The rim of a small robot's wheel turns round two fixed bearing rings and is driven from inside. Along the axle, from the wheel's inner face, the rings stand at 2 to 5.2 mm and 16.8 to 20 mm; they are 46.9 mm outside, and the outer 0.9 mm of each is a collar of 49.2 mm. A pinion with 10 teeth, module 0.9, 20 degrees and a shift of 0.3, lies on a radius at 13.9 mm, with its teeth 16.8 to 20 mm from the centre. It must turn the rim at 4:1 with up to 0.14 N m. A tyre of 50.8 mm bore stretches over the outside, held by an inner rib 4 mm wide at 12 mm. A striped encoder ring, 44.2 mm across, is stuck on facing the inner side. Its stripes are bright steel fingers with open gaps, and reflective sensors must see the rim dark between them, so the rim has to be black. Carpet fibre gets everywhere. Make 40 a year.

I turn it from black PA12 tube, because the two races must be round and in line, and both can be cut in one chucking. They are 47 mm, which leaves 0.11 mm of play on the rings. The shoulders behind them leave 0.08 mm of end float each way. At each end a lip of 49.6 mm surrounds the ring's collar with a 0.2 mm gap, to keep fibre off the race.

Inside, a 1.5 mm flange carries 40 crown teeth on one face and the encoder ring on the other. The teeth are milled between radii of 17.6 and 19.8 mm, within the pinion's face, so the pinion needs no exact setting along its shaft. Each is the rack tooth that rolls on the pinion at that radius.

At 18.7 mm, 0.14 N m is 7.5 N. If one tooth took it all at its tip, 1.95 mm up, its 1.9 mm root would see about 11 MPa. Nylon bears that, and runs quietly on a metal pinion.

The part in build123d (millimetres):

```python
"""Geared rim. Each end overlaps a bearing ring: its race takes the weight, its shoulder the thrust, and its lip runs round the ring's collar."""

import math
from build123d import *

TYRE_W = 20
CORE_W = 22
PLATE = 2
TYRE_MID = PLATE + TYRE_W / 2
BUSH_L = 3.2
END_PLAY = 0.08
SHIELD_T = 0.9
LIP_BORE = 49.6
SHIELD_GAP = 0.2
RIM_D = 52
RIM_BORE = 44.6
RACE_D = 47
RIB_H = 0.8
RIB_W = 4
RIM_FROM, RIM_TO = PLATE, CORE_W - PLATE
RACE_L, LIP_L = BUSH_L + END_PLAY, SHIELD_T + SHIELD_GAP  # both from the rim's end
FLANGE_BORE, FLANGE_Z, FLANGE_T = 33.2, 6.4, 1.5
MODULE, PINION_TEETH, CROWN_TEETH, SHIFT, PRESSURE = 0.9, 10, 40, 0.3, 20
PINION_BACKLASH, CROWN_BACKLASH, CROWN_FROM, CROWN_TO = 0.05, 0.3, 17.6, 19.8
CROWN_H, CROWN_ROOT_GAP = 1.95, 1
RATIO = CROWN_TEETH / PINION_TEETH
MOTOR_Z = 13.9
LEAD_IN = 0.3


def flank_angle(radius):
    """Half the angle that a pinion tooth covers at this radius, in radians."""
    involute, pressure = lambda a: math.tan(a) - a, math.radians(PRESSURE)
    pitch_r = MODULE * PINION_TEETH / 2
    thickness = MODULE * (math.pi / 2 + 2 * SHIFT * math.tan(pressure)) - PINION_BACKLASH
    return thickness / (2 * pitch_r) + involute(pressure) - involute(math.acos(min(pitch_r * math.cos(pressure) / radius, 1)))


def crown_section(radius):
    """A crown tooth at this radius is the tooth of the rack that rolls on the pinion there."""
    rolling = radius / RATIO
    slope = math.tan(math.acos(MODULE * PINION_TEETH / 2 * math.cos(math.radians(PRESSURE)) / rolling))
    half = math.pi * radius / CROWN_TEETH - rolling * flank_angle(rolling) - CROWN_BACKLASH / 2
    root, tip = FLANGE_Z + FLANGE_T, FLANGE_Z + FLANGE_T + CROWN_H
    low, high = (half + (MOTOR_Z - rolling - z) * slope for z in (root, tip))
    return (-low, root), (low, root), (high, tip), (-high, tip)


outside, lip, race, flange_top = RIM_D / 2, LIP_BORE / 2, RACE_D / 2, FLANGE_Z + FLANGE_T
with BuildPart() as rim:
    with BuildSketch(Plane.XZ) as section:
        Polygon((race, RIM_FROM + LIP_L), (lip, RIM_FROM + LIP_L), (lip, RIM_FROM), (outside, RIM_FROM),
                (outside, TYRE_MID - RIB_W / 2 - RIB_H), (outside - RIB_H, TYRE_MID - RIB_W / 2),
                (outside - RIB_H, TYRE_MID + RIB_W / 2), (outside, TYRE_MID + RIB_W / 2 + RIB_H), (outside, RIM_TO), (lip, RIM_TO), (lip, RIM_TO - LIP_L),
                (race, RIM_TO - LIP_L), (race, RIM_TO - RACE_L), (RIM_BORE / 2, RIM_TO - RACE_L), (RIM_BORE / 2, flange_top), (FLANGE_BORE / 2, flange_top),
                (FLANGE_BORE / 2, FLANGE_Z), (RIM_BORE / 2, FLANGE_Z), (RIM_BORE / 2, RIM_FROM + RACE_L), (race, RIM_FROM + RACE_L), align=None)
        ends = section.vertices().group_by(Axis.Y)
        chamfer([ends[k].sort_by(Axis.X)[side] for k, side in ((0, -1), (1, 0), (-2, 0), (-1, -1))], LEAD_IN)
    revolve(axis=Axis.Z)
    with BuildPart(mode=Mode.PRIVATE) as tooth:
        for radius in (CROWN_FROM, (CROWN_FROM + CROWN_TO) / 2, CROWN_TO):
            with BuildSketch(Plane.YZ.offset(radius)):
                Polygon(*crown_section(radius), align=None)
        loft()
        # The gaps run down to the flange with parallel sides, below where the pinion bears
        with Locations([Location((0, 0), side * 180 / CROWN_TEETH) for side in (-1, 1)]):
            Box(RIM_D, CROWN_ROOT_GAP, CORE_W, mode=Mode.SUBTRACT)
    with PolarLocations(0, CROWN_TEETH):
        add(tooth.part)

result = rim.part
```
